- This part sits on a motor shaft and forces a thin ball bearing into an oval, which drives a strain wave gear.
- Bearing: bore 24.6 mm, width 5 mm, radial play 0.02 mm across the diameter as bought. Its inner ring is 26.3 mm outside and its cage starts at 27.5 mm. Its front is level with this part's front face, the datum.
- Wave wanted at the bearing's outside: 0.2 mm out at two opposite places, 0.2 mm in between them. The gears' backlash hangs on it: 0.0025 mm makes 12 arc seconds.
- The bearing goes on round, from the front, and must not creep or move back.
- Shaft: 11 mm, with four M3 screws on a 17 mm circle. It centres, drives and holds this part.
- Torque about 0.7 N m at most; speed up to 8,500 rpm.
- 5,000 a year.

Torque is small and the balls run on the bearing's own rings, so plain C45 is enough. The part is turned from bar. Oval and 11 mm H7 bore are then finished in one set-up on the mill, because any offset between them would make one mesh deeper than the other.

The oval measures 25.02 by 24.21 mm. That is the 24.6 mm bore, 0.015 mm of press fit against creep, and a lift of 0.2025 mm each way, which includes the play that the fit leaves. Milling alone won't hold 0.0025 mm, so cams are gauged, sorted in 0.005 mm steps and picked to suit the gears.

A 30° lead-in takes 0.35 mm off the radius at the front, so the round ring starts easily and is sprung oval as it goes on. Behind, a 26.6 mm shoulder stops the inner ring and stays clear of the cage. The web at the bore is 4 mm thick, which gives the M3 screws 4 mm of thread. The back has a recess 21.5 mm across.

The part in build123d (millimetres):

```python
"""Cam. An oval disc whose long axis is x, with a shoulder for the flexible bearing.

The front face, the datum, lies at z = 17 and looks toward +z; the back is at z = 11.2.
"""

import math
from build123d import *

BREAK = 0.15  # chamfer on hole mouths and thin edges
CAM_BORE = 11  # H7, for the motor shaft
CAM_PCD, CAM_HOLES, CAM_SCREW = 17, 4, 3
WAVE = 0.2  # how far the long axis stands out over the balls, and the short axis in
CAM_D, CAM_TOP, CAM_WEB = 24.6, 17, 4
CAM_PRESS = 0.015  # stretches the flexible bearing's inner ring by 115 MPa
BEARING_PLAY = 0.02  # its radial play across the diameter, as bought
CAM_LIFT = WAVE + (BEARING_PLAY - CAM_PRESS) / 2  # with the play that the fit leaves
CAM_LONG, CAM_SHORT = CAM_D + CAM_PRESS + 2 * CAM_LIFT, CAM_D + CAM_PRESS - 2 * CAM_LIFT  # milled, not ground
CAM_LEAD = 0.35  # off the radius, at 30 degrees: the round ring starts on it and is sprung oval
CAM_SHOULDER_D, CAM_SHOULDER_H = 26.6, 0.8
CAM_RECESS_D = 21.5
BEARING_W = 5
CAM_SEAT = CAM_TOP - BEARING_W
CAM_BOTTOM = CAM_SEAT - CAM_SHOULDER_H
CAM_LEAD_L = CAM_LEAD / math.tan(math.radians(30))
CAM_ANGLES = [k * 360 / CAM_HOLES for k in range(CAM_HOLES)]


def on_circle(d, angles, z=0):
    return [(d / 2 * math.cos(math.radians(a)), d / 2 * math.sin(math.radians(a)), z) for a in angles]


def rims(part, *places):
    """The circular edges at each (diameter, height)."""
    circles = part.edges().filter_by(GeomType.CIRCLE)
    return [e for e in circles if any(abs(2 * e.radius - d) < 1e-3 and abs(e.arc_center.Z - z) < 1e-3 for d, z in places)]


def from_behind(places):
    return [Location(place, (180, 0, 0)) for place in places]


with BuildPart() as cam:
    with BuildSketch(Plane.XY.offset(CAM_SEAT)):
        Ellipse(CAM_LONG / 2, CAM_SHORT / 2)
    extrude(amount=BEARING_W)
    front = cam.faces().sort_by(Axis.Z)[-1]
    chamfer(front.edges(), CAM_LEAD, CAM_LEAD_L, reference=front)
    with BuildSketch(Plane.XY.offset(CAM_BOTTOM)):
        Circle(CAM_SHOULDER_D / 2)
    extrude(amount=CAM_SHOULDER_H)
    with Locations(*from_behind([(0, 0, CAM_BOTTOM)])):
        CounterBoreHole(CAM_BORE / 2, CAM_RECESS_D / 2, CAM_TOP - CAM_WEB - CAM_BOTTOM)
    chamfer(rims(cam, (CAM_BORE, CAM_TOP), (CAM_BORE, CAM_TOP - CAM_WEB)), BREAK)
    with Locations(*on_circle(CAM_PCD, CAM_ANGLES, CAM_TOP)):
        CounterSinkHole(CAM_SCREW / 2, CAM_SCREW / 2 + BREAK, CAM_WEB, 90)

result = cam.part
```
